On the pump shaft of a bench press, this part sits outside the shaft's housing, keeps the shaft from sliding inwards and holds the foot of the hand lever at its height. The shaft is 17.96 mm across and runs 22.7 mm out from a plastic thrust washer, 18.2 mm inside and 26 mm outside, against which 0.2 mm of end play is wanted; the lever crosses the shaft's axis at a right angle 10.7 mm from that washer, with a body 14.96 mm across that ends 10.5 mm above the axis and a shank 11.96 mm across that passes through the shaft, is held there by an M6 set screw in the shaft's end, and ends 12.5 mm below the axis. The lever turns the shaft and this part together, a hand may push down along it with 200 N, and the outside is handled and wiped clean daily; 300 a year.

The lever's shank already passes through the shaft, so it can pin the hub as well, and the hub needs no screw of its own. The stresses are low and the part is handled, so I use free-cutting 303 stainless, turned from bar and passivated, without plating to wear off.

The bore is 18 mm. The width is 21 mm, which leaves 3 mm of metal on each side of the lever's 15 mm hole. That hole comes in from the top and surrounds the lever's body for 3 to 5 mm, so the foot is steadied outside the shaft too.

Below the shaft the hole goes on at 12 mm, reamed, and stops 12.5 mm under the axis. The shank stands on this floor, which sets the lever's height; 200 N on its 10 mm end is under 3 MPa. An outside diameter of 31 mm leaves 3 mm under the middle of the floor and covers the whole 26 mm thrust washer.

The model, in build123d:

```python
"""Hub. The shaft's axis is z, the face toward the thrust washer is z = 0, 0.2 mm off the washer, and the lever's upward side is -X."""

from build123d import *

BREAK = 0.3
BEVEL = 1
REAM_SHORT = 0.5
HUB_D = 31
HUB_W = 21
LEVER_D = 15
LEVER_SEAT = 10.5
LEVER_SHANK_D = 12
LEVER_SHANK_L = 23
SHAFT_D = 18
UP = (0, 0, 1)
RIGHT = (1, 0, 0)


def outline(points, at=(0, 0, 0), way=UP):
    corners = [Vector(p[0] / 2, p[1]) for p in points]
    path = []
    for k, (point, corner) in enumerate(zip(points, corners)):
        beside = corners[k - 1], corners[(k + 1) % len(corners)]
        path += [corner + (other - corner).normalized() * point[2] for other in beside] if len(point) > 2 else [corner]
    frame = Plane(origin=at, z_dir=way)
    with BuildSketch(Plane(origin=at, x_dir=frame.x_dir, z_dir=-frame.y_dir)) as half:
        Polygon(*path, align=None)
    return half.sketch


def step(d, start, end):
    return [(d, start), (d, end)]


def ream_drill(d):
    return d - (0.2 if d <= 13 else 0.5)


def reamed(d, start, end):
    """A blind reamed bore; its last bit stays as drilled."""
    return step(d, start, end - REAM_SHORT) + step(ream_drill(d), end - REAM_SHORT, end)


def bore(at, way, points):
    """Cuts a hole of that outline, (diameter, depth), into the part being built."""
    closed = [(0, points[0][1]), *points] + ([(0, points[-1][1])] if points[-1][0] else [])
    revolve(outline(closed, at, way), Axis(at, way), mode=Mode.SUBTRACT)


with BuildPart() as hub:
    revolve(outline([(SHAFT_D, 0, BREAK), (HUB_D, 0, BEVEL), (HUB_D, HUB_W, BEVEL), (SHAFT_D, HUB_W, BREAK)]), Axis.Z)
    bore((-HUB_D / 2, 0, HUB_W / 2), RIGHT, step(LEVER_D, 0, HUB_D / 2) + reamed(LEVER_SHANK_D, HUB_D / 2, HUB_D / 2 - LEVER_SEAT + LEVER_SHANK_L))

result = hub.part
```
